The frame of a packing cell needs members that tie its front side to its rear side, at floor level and at the roof. Each one runs between two flat, vertical steel faces that stand parallel, 1,820 mm apart; the faces are at least 150 mm wide, measured along the cell, and belong to mild steel tubes with 5 mm walls. The worst-loaded one carries about 3 kN downward at mid-span, from two vertical slides, and should sag less than 1 mm so that their heads stay in line. The hall is dry and indoors, and 96 are needed a year.

The span and the 150 mm faces are given, so the open choice is the section. I take 150 x 100 x 5 mm hollow section in S235, laid flat, so that it is as wide as the narrowest faces and can be welded all round.

As a simply supported beam, 3 kN at mid-span gives 3,000 x 1,820 / 4 = 1.37 kN m. The section modulus is about 80 cm³, so the stress is 17 MPa. The sag is about 0.45 mm. Stiffness, not strength, sets the size.

The tube is sawn square to 1,820 mm and needs no other shaping. Welding shuts both ends, so one 6.6 mm hole at mid-length, through the lower wall, lets hot air out.

The model, in build123d:

```python
"""Cross beam, drawn on end: z runs along it from the cell's front to its rear, x along the cell, and +y looks down once it is fitted."""

from math import cos, radians, sin
from build123d import *

WIDTH = 2020
BEAM = (150, 100, 5)  # posts and beams: hollow section
VENT = 6.6
UP = (0, 0, 1)
REAR = (0, 1, 0)
HANGING = (Align.CENTER, Align.CENTER, Align.MAX)


def holes(d, points, depth, plane=Plane.XY):
    """Drills the part in hand from the plane, against its normal. A hole of a thread's size is tapped."""
    with Locations(*[plane.location * Pos(x, y) for x, y in points]):
        Cylinder(d / 2, depth, align=HANGING, mode=Mode.SUBTRACT)


def tube(section, length, start=0, end=0, drilled=()):
    """A hollow section (x, y, wall) along z from 0. A mitre lengthens the +x side at the end and shortens it at the start.
    drilled: (d, points, depth, plane)."""
    w, h, wall = section
    with BuildPart() as bar:
        with BuildSketch(Plane.XY.offset(-w)):
            RectangleRounded(w, h, 1.5 * wall)
            RectangleRounded(w - 2 * wall, h - 2 * wall, wall / 2, mode=Mode.SUBTRACT)
        extrude(amount=length + 2 * w)
        split(bisect_by=Plane((0, 0, 0), z_dir=(-sin(radians(start)), 0, cos(radians(start)))), keep=Keep.TOP)
        split(bisect_by=Plane((0, 0, length), z_dir=(-sin(radians(end)), 0, cos(radians(end)))), keep=Keep.BOTTOM)
        for hole in drilled:
            holes(*hole)
    return bar.part


def side(section, way):
    """The outer face of a section that looks that way: x runs across it, y along the bar."""
    normal = Vector(way)
    return Plane(normal * (section[0 if way[0] else 1] / 2), x_dir=Vector(UP).cross(normal), z_dir=normal)


section = BEAM
length = WIDTH - 2 * BEAM[1]
start = 0
end = 0

result = tube(section, length, start, end, [(VENT, [(0, length / 2)], section[2], side(section, REAR))])
```
